The camera under a toy drone's nose is tilted by hand, from level to straight down. Its housing is split through the tilt axis, and this is the rear half. Datum: the middle of that axis, camera level.

1. The front half is 20 mm wide and 12.4 mm high at the split, with 2.4 mm corners. Its bosses for 1.4 x 4 mm screws are 7.3 mm to each side, 2.2 mm down.
2. Eyes of the body, 4.6 mm in bore and split at axis height, lie from 10.3 to 13.1 mm out on both sides. A 3 x 1 mm O-ring in the middle of each must give the friction that holds the tilt.
3. The camera module's back is 1.8 mm ahead of the axis and must not shift rearward. Its 6 mm ribbon leaves to the rear.
4. The body's wall stands 7.5 mm behind the axis.
5. Ribs of the body, 6 mm to each side and starting 6.3 mm back, have their tops at axis height. The level camera rests on them.

Yearly quantity: 300,000.

What shapes this half is the wall 7.5 mm behind the axis. A square back, 12.4 mm high and 6 mm deep, would swing a corner through 8.6 mm and jam. So the back is rounded, at 6 mm about the tilt axis itself. The body's ribs, 6.3 mm back, set that size. Rounded at 6.35 mm about a line 0.3 mm ahead of the axis, the shell would clear the wall, but hardly the ribs: near 78° of tilt its lower edge, 6.28 mm from the axis, would pass them with 0.02 mm, less than the trunnion's 0.1 mm of play in its eye, and could rub. The 6 mm rounding leaves 0.3 mm, three times the play, and sets the back in by 0.2 mm from the front half at the top and bottom of the split.

It is an ABS cup with 1 mm walls, moulded in one straight pull. Each side carries half a trunnion, 4.4 mm across. The split lets the mould open without slides, and the front half completes the round. A groove 3 mm in diameter leaves 0.8 mm for the 1 mm ring inside the eye, a squeeze of 20 %.

A rib stops 0.05 mm behind the module to back it, and a 7 mm slot passes the ribbon. Two small lugs, which reach 7.2 mm from the axis, land on the body's ribs when the camera is level. The screw heads sink into 5 mm towers, so nothing stands out to catch as it turns.

The model, in CadQuery:

```python
"""Camera back."""

import math
import cadquery as cq

WALL = 1.0
DRAFT = 0.6
CLEAR_D = 1.6
COUNTERBORE_D = 3.1
TOWER_D = 5.0
CAMERA_WIDE = 20
CAMERA_HIGH = 12.4
CAMERA_R = 2.4
BACK_R = 6  # about the tilt axis: it passes the body's ribs with 0.3
SENSOR_THICK = 2.6
CAMERA_SCREWS, SENSOR_Y = [(-7.3, -2.2), (7.3, -2.2)], -4.4
TRUNNION_D = 4.4
CHEEK_BORE = 4.6
CHEEK_XS = (10.3, 13.1)
RING_BORE = 3
RING_GROOVE = 1.35
RIBBON_WIDE = 6
TILT_STOP_X = 6
TILT_STOP_Y = 6.3
RING_X = sum(CHEEK_XS) / 2


def tan(degrees):
    return math.tan(math.radians(degrees))


def flared_pin(at, y0, y1, d):
    """A round boss or core pin of diameter d at y0, which widens toward y1."""
    high = y1 - y0
    return cq.Workplane(
        obj=cq.Solid.makeCone(
            d / 2, d / 2 + high * tan(DRAFT), high, cq.Vector(at[0], y0, at[1]), cq.Vector(0, 1, 0)
        )
    )


def half_trunnions():
    x0, x1 = CAMERA_WIDE / 2 - 0.6, CHEEK_XS[1] + 0.2
    groove = (
        cq.Workplane("YZ", origin=(RING_X - RING_GROOVE / 2, 0, 0))
        .circle(CHEEK_BORE / 2)
        .circle(RING_BORE / 2)
        .extrude(RING_GROOVE)
    )
    return (
        cq.Workplane("YZ", origin=(x0, 0, 0))
        .circle(TRUNNION_D / 2)
        .extrude(x1 - x0)
        .cut(groove)
        .intersect(cq.Workplane("XY").box(40, 10, 10).translate((0, 5, 0)))
        .mirror("YZ", union=True)
    )


def camera_plan(inset):
    return (
        cq.Sketch()
        .rect(CAMERA_HIGH - 2 * inset, CAMERA_WIDE - 2 * inset)
        .vertices()
        .fillet(CAMERA_R - inset)
    )


def camera_back_form(wall):
    start = camera_plan(wall - wall * tan(2))
    end = camera_plan(wall + 8 * tan(2)).moved(cq.Location(cq.Vector(0, 0, 8 + wall)))
    return (
        cq.Workplane("ZX", origin=(0, -wall, 0))
        .placeSketch(start, end)
        .loft(ruled=True)
        .intersect(cq.Workplane("YZ", origin=(-15, 0, 0)).circle(BACK_R - wall).extrude(30))
    )


back = camera_back_form(0).cut(camera_back_form(WALL))

for at in CAMERA_SCREWS:
    back = back.union(flared_pin(at, 0, 8, TOWER_D).intersect(camera_back_form(WALL / 2)))

# backs the sensor, and ends within the curved wall
sensor_back = SENSOR_Y + SENSOR_THICK + 0.05
rib_long = 5.1 - sensor_back
rib_flare = 2 * rib_long * tan(DRAFT)
back = back.union(
    cq.Workplane("ZX", origin=(0, sensor_back, -2))
    .rect(1.2, 5)
    .workplane(offset=rib_long)
    .rect(1.2 + rib_flare, 5 + rib_flare)
    .loft(ruled=True)
)

back = back.union(half_trunnions())
for x in (-TILT_STOP_X, TILT_STOP_X):
    back = back.union(cq.Workplane("XY").box(1.6, 1.6, 1.1).translate((x, TILT_STOP_Y, 0.55)))

back = back.cut(cq.Workplane("XY").box(RIBBON_WIDE + 1, 6, 1.2).translate((0, 6, 0.6)))

# Counterbore and clearance hole for each screw, which is driven forward
for at in CAMERA_SCREWS:
    back = back.cut(flared_pin(at, WALL, 9, COUNTERBORE_D))
    back = back.cut(
        cq.Workplane("ZX", origin=(at[0], -0.1, at[1])).circle(CLEAR_D / 2).extrude(WALL + 0.6)
    )

result = back
```
